- Moves a gripper's two jaws: a motor turns an M8 steel screw, and this part travels along it and pushes the jaws' links.
- Thrust: 1,100 N, 1,400 N at the motor's limit; 2 mm/s over 22 mm.
- Datum: the screw's axis. The link pins are 5 mm across, square to the screw, 12 mm to either side.
- Each pin carries a link at both ends. The links' inner faces are 12.6 mm apart, and the links must swing freely.
- Each pin takes up to 1,020 N from its links.
- The pins' ends run between two fixed walls, which stops any turning.
- Exposed to dust and rain; greased at service.
- Needed: 40 a year.

The thread slides under full thrust, so I choose phosphor bronze against the steel screw. A body 10 mm long holds eight turns of M8. At 1,400 N the thread's flanks see about 11 MPa, acceptable at 2 mm/s.

The body is 12 mm wide, which leaves 0.3 mm to each link. It is 36 mm high, so 3.4 mm of metal remains beyond each pin hole. The holes are 5.1 mm, to let the pins turn as the links swing; a pin bears with 1,020 / (5.1 x 12) = 17 MPa.

It is a plain block, milled from bar with 3 mm corner radii, then drilled across and tapped through.

The part in FreeCAD (millimetres):

```python
"""Jaw nut."""

import FreeCAD as App
import Part
from FreeCAD import Vector

NUT_PIN_Z = 12
JAW_T = 12

width = 10
height = 2 * (NUT_PIN_Z + 6)

nut = Part.makeBox(JAW_T, width, height, Vector(-JAW_T / 2, -width / 2, -height / 2))
nut = nut.makeFillet(3, [e for e in nut.Edges if e.BoundBox.XLength > JAW_T / 2])

bores = [Part.makeCylinder(8 / 2, width + 2, Vector(0, -width / 2 - 1, 0), Vector(0, 1, 0))]  # M8
for z in (-NUT_PIN_Z, NUT_PIN_Z):
    bores.append(Part.makeCylinder(5.1 / 2, JAW_T + 2, Vector(-JAW_T / 2 - 1, 0, z), Vector(1, 0, 0)))
nut = nut.cut(bores)

result = nut
Part.show(result)
```
